The body of a 1 kW servo motor joins two end shields, holds the stator and passes its heat to the air, in oil mist. Along the axis from the front joint, a 120 mm spigot enters 6 mm; a steel stator 120.15 mm across sits from 17 to 61, held up to 130 °C against 14.4 N m and clocked by a 4 mm pin from above at 54; a 118 mm spigot enters 6 mm at the rear joint, at 89. Four M5 tie screws run through at 58 and 34 mm from the axis, repeated by quarter turns, M8 mounting screws on a 145 mm circle at 45° need head room within the 130 mm square frame, and the top, 65 mm up, takes M3 screws at 62 and 76, 13 mm either side, a 12 mm lead bush at 76 and an M4 earth screw at 65, 4 mm off centre; 10,000 a year.

Everything that runs lengthwise can share one section, so this is a 6063-T6 extrusion, sawn to 89 mm, bored, drilled and painted. The tie screws get 6 mm channels from the die, which saves four deep drillings.

The front bore is 120 mm, 0.15 mm under the stator. Aluminium outgrows steel by about 0.0013 mm/K at this size, so the grip lasts to about 130 °C. At 61 mm the bore steps down to 118 mm, and this 1 mm shoulder stops the stator when the hot housing is dropped over it.

Cooling grooves are 2.8 mm wide at 5.6 mm pitch and up to 7 mm deep; their floors stay about 3 mm or more from the bore. They are shallower beside the tie channels. The corners are notched to 42 mm from the axis, which leaves 9.3 mm from a mounting screw's centre to the wall, where an M8 head needs 6.5. The wall round the bore is thinnest there, at 2.3 mm. The top keeps a flat band for the lead opening and screws.

The part in build123d (millimetres):

```python
"""Housing. Z runs along the axis to the rear and Y is up. The front joint lies at Z = 12, so the brief's lengths are Z less 12."""

import math
from functools import cache
from build123d import *

FRAME = 130
FLANGE_T = 12
TIE_AT = (58, 34)
TIE_CHANNEL = 6  # in the extrusion
HOUSING_END = 101
NOTCH, NOTCH_R = 42, 7
FIN_PITCH, GROOVE_W, GROOVE_DEPTH, WALL_R = 5.6, 2.8, 7, 63
FIRST_GROOVE, SIDE_GROOVES, TOP_GROOVES = 37.6, 6, 4
FLUTES, FLUTE_R = range(53, 64, 2), 0.8  # in the walls of the corner notches
FRONT_BORE = 120
REAR_BORE = 118
RING_LEAD_IN = 0.8
SHEET, SHEETS, STACK_FROM = 0.5, 88, 29  # lamination stacks
STACK = SHEET * SHEETS
STACK_TO = STACK_FROM + STACK
STATOR_PIN_D = 4
STATOR_PIN_AT = 66
BLOCK_AT = 81
BLOCK_SCREWS = [(x, z) for x in (-13, 13) for z in (-7, 7)]
WIRE_HOLE_D, WIRE_HOLE_OFF, LUG_AT = 12, 7, (-4, -4)
SUB = Mode.SUBTRACT


def spun(point, angle):
    return tuple(Vector(point).rotate(Axis.Z, angle))[:2]


def outline(points, plane=Plane.XY):
    """A face through (u, v) or (u, v, corner radius)."""
    face = Face(Wire.make_polygon([p[:2] for p in points]))
    for u, v, radius in (p for p in points if len(p) == 3):
        face = face.fillet_2d(radius, [face.vertices().sort_by_distance((u, v, 0))[0]])
    return plane * (face if face.normal_at().Z > 0 else -face)


def turn(profile, mode=Mode.ADD):
    """Revolves (r, z) about Z."""
    revolve(outline(profile, Plane.XZ), Axis.Z, mode=mode)


def pegs(d, places, along, length, mode=Mode.ADD, draft=0.0):
    """Round pins, bosses or holes, from each place along a direction."""
    tip = d / 2 - length * math.tan(math.radians(draft))
    planes = [Plane(origin=p, z_dir=along) for p in places]
    add([Solid.make_cone(d / 2, tip, length, p) if draft else Solid.make_cylinder(d / 2, length, p) for p in planes], mode=mode)


QUARTERS = (0, 90, 180, 270)
TIES = [spun(TIE_AT, a) for a in QUARTERS]


def cross_outline(z, inset=0.0):
    half, notch = FRAME / 2 - inset, NOTCH - inset
    quarter = [((half, notch), 0.8), ((notch, notch), NOTCH_R + inset), ((notch, half), 0.8)]
    return outline([(*spun(p, a), r) for a in QUARTERS for p, r in quarter], Plane.XY.offset(z))


@cache
def housing_section(bore):
    """The extrusion: finned sides, fluted corner notches and four channels for the tie screws."""
    half = FRAME / 2
    with BuildSketch() as sketch:
        add(cross_outline(0))
        for angle in QUARTERS:
            with Locations(Rot(0, 0, angle)):
                for k in range(TOP_GROOVES if angle % 180 else SIDE_GROOVES):
                    for across in (FIRST_GROOVE - k * FIN_PITCH, k * FIN_PITCH - FIRST_GROOVE):
                        depth = min(half - math.sqrt(WALL_R**2 - across**2), GROOVE_DEPTH) if abs(across - TIE_AT[1]) > FIN_PITCH else 2.6
                        with Locations((half, across)):
                            RectangleRounded(2 * depth, GROOVE_W, 0.8, mode=SUB)
                with Locations([p for f in FLUTES for p in ((f, NOTCH + 0.4), (NOTCH + 0.4, f))]):
                    Circle(FLUTE_R, mode=SUB)
        with Locations(TIES):
            Circle(TIE_CHANNEL / 2, mode=SUB)
        Circle(bore / 2, mode=SUB)
    return sketch.sketch


HOUSING_CUT = [(FRONT_BORE / 2 + RING_LEAD_IN, FLANGE_T), (FRONT_BORE / 2, FLANGE_T + RING_LEAD_IN), (FRONT_BORE / 2, STACK_TO), (REAR_BORE / 2, STACK_TO),
               (REAR_BORE / 2, HOUSING_END - RING_LEAD_IN), (REAR_BORE / 2 + RING_LEAD_IN, HOUSING_END)]
HOUSING_TAPS = [(x, FRAME / 2, BLOCK_AT + z) for x, z in BLOCK_SCREWS]
HOUSING_WAY, HOUSING_PIN = (0, FRAME / 2, BLOCK_AT + WIRE_HOLE_OFF), (0, FRAME / 2, STATOR_PIN_AT)
HOUSING_EARTH = (LUG_AT[0], FRAME / 2, BLOCK_AT + LUG_AT[1])  # its seat and those of the block's screws are masked in painting

with BuildPart() as part:
    extrude(Pos(0, 0, FLANGE_T) * housing_section(REAR_BORE - 1), HOUSING_END - FLANGE_T, dir=(0, 0, 1))
    turn([(0, FLANGE_T), *HOUSING_CUT, (0, HOUSING_END)], SUB)
    pegs(WIRE_HOLE_D, [HOUSING_WAY], (0, -1, 0), 10, SUB)
    pegs(3, HOUSING_TAPS, (0, -1, 0), 10, SUB)
    pegs(4, [HOUSING_EARTH], (0, -1, 0), 10, SUB)
    pegs(STATOR_PIN_D, [HOUSING_PIN], (0, -1, 0), 10, SUB)

result = part.part
```
